Design the grip at the end of a valve handle, for a gloved hand that pulls it outward and then swings it.

It is formed round a brass insert, 11.5 mm in diameter and 20 long, with a waist 10 mm across and 3 wide at mid-length. From the insert's open face as datum, the centre of the grip should lie 13 mm along the insert's axis. A steel rod of 9.94 mm comes up to that face from outside and seats on it.

Pipe clamps pass below, so stay within 22 mm of the rod's axis. The hand may push with 100 N in any direction. The grip should feel the same however the rod has spun. It works at 0 to 80 °C, and solvent wipes are usual. Plan for 1,500 a year.

Since the rod can spin, the grip is a ball. At 31 mm across it fills the fingers and stays 6 mm inside the room allowed.

Phenolic (bakelite) is hard and stands both solvent wipes and 80 °C. It is compression moulded round the insert, and flows into the waist to lock it.

The mould parts at the ball's equator. A band of 64 ribs, each 3 mm long and standing 0.2 mm proud, lies across that line: it hides the trimmed flash and gives some grip. The ribs run along the mould's pull, so they release.

On the rod's side the ball is cut flat 14.3 mm from its centre, which sinks the insert's face 1.3 mm. A 10.3 mm mouth admits the 9.94 mm rod. The plastic round the insert is thinnest at the rim of the insert's face: 2.7 mm square to the axis, but only 1.3 mm by the shortest way to the ball's surface. 8.5 mm remain beyond its closed end. The lip round the mouth is the weak spot, only 0.8 mm wide at the flat.

The model, in build123d:

```python
"""Knob. Round the ball's centre; the rod enters from -z."""

from build123d import *

KNOB_D = 31
KNOB_FLAT = 14.3
RIBS, RIB_D, RIB_L, RIB_RISE = 64, 1.2, 3, 0.2
INSERT_D, INSERT_L, INSERT_SINK = 11.5, 20, 1.3
WAIST_D, WAIST_W = 10, 3  # keys the insert in the knob
MOUTH_D = 10.3
INSERT_FACE = INSERT_SINK - KNOB_FLAT


def insert_blank():
    with BuildPart() as blank:
        with BuildSketch():
            Circle(INSERT_D / 2)
        extrude(amount=INSERT_L)
        with BuildSketch(Plane.XY.offset(INSERT_L / 2)):
            Circle(INSERT_D)
            Circle(WAIST_D / 2, mode=Mode.SUBTRACT)
        extrude(amount=WAIST_W / 2, both=True, mode=Mode.SUBTRACT)
    return blank.part


room = insert_blank()
with BuildPart() as knob:
    Sphere(KNOB_D / 2)
    with PolarLocations(KNOB_D / 2 + RIB_RISE - RIB_D / 2, RIBS, 180 / RIBS):
        Cylinder(RIB_D / 2, RIB_L)
    split(bisect_by=Plane.XY.offset(-KNOB_FLAT))
    with Locations((0, 0, INSERT_FACE)):
        add(room, mode=Mode.SUBTRACT)
        Cylinder(MOUTH_D / 2, 2 * INSERT_SINK, mode=Mode.SUBTRACT)

result = knob.part
```
